A two-blade carbon propeller is screwed down on a drone's motor. Screw heads alone would dent its hub, so something must spread their load.

- The hub's top is flat, 36 mm across, with a 10 mm centre hole.
- Four M3 cap screws on a 23 mm circle pass down through this piece and the hub into the motor. Heads are 5.5 mm across; each screw pulls about 1.5 kN.
- Thrust of 65 N lifts the propeller against this piece; the drive torque is 2.3 N m.
- It turns at up to 3,200 rpm, so it must be symmetrical about its axis.
- It comes off whenever a propeller is changed. Outdoor use.
- 600 a year.

Under bare heads, 1.5 kN on the 15 mm² ring round each 3.4 mm hole would press the carbon at about 102 MPa. A disc of 34 mm covers some 790 mm², over which all four screws average 8 MPa, but 2 mm of plate doesn't spread them that evenly. The load widens at about 30° from each head, to a ring 7.8 mm across with 39 mm², and presses the carbon there at about 39 MPa, less than half of what bare heads do. The disc stays 1 mm inside the hub's edge.

Thrust adds only 16 N per screw, so 2 mm of 6061-T6 is enough, and it weighs little on the rotor.

A flat disc with round holes is a plain laser-cut blank: a 10 mm centre hole to match the hub, and four 3.4 mm holes evenly spaced, which keep it in balance. Tumbling takes off the burr that would mark the carbon, and anodising protects it outdoors.

CAD program (CadQuery, mm):

```python
"""Propeller plate."""

import cadquery as cq

CLEAR = {2.2: 2.6, 2.5: 2.9, 3: 3.4, 4: 4.5, 5: 5.5, 6: 6.6}  # clearance holes
SPIGOT_D = 10
PROP_PCD = 23
PROP_PLATE_D = 34
PROP_PLATE_T = 2

result = (
    cq.Workplane("XY")
    .circle(PROP_PLATE_D / 2)
    .circle(SPIGOT_D / 2)
    .extrude(PROP_PLATE_T)
    .faces(">Z")
    .workplane(origin=(0, 0, PROP_PLATE_T))
    .polarArray(PROP_PCD / 2, 45, 360, 4)
    .hole(CLEAR[3])
)
```
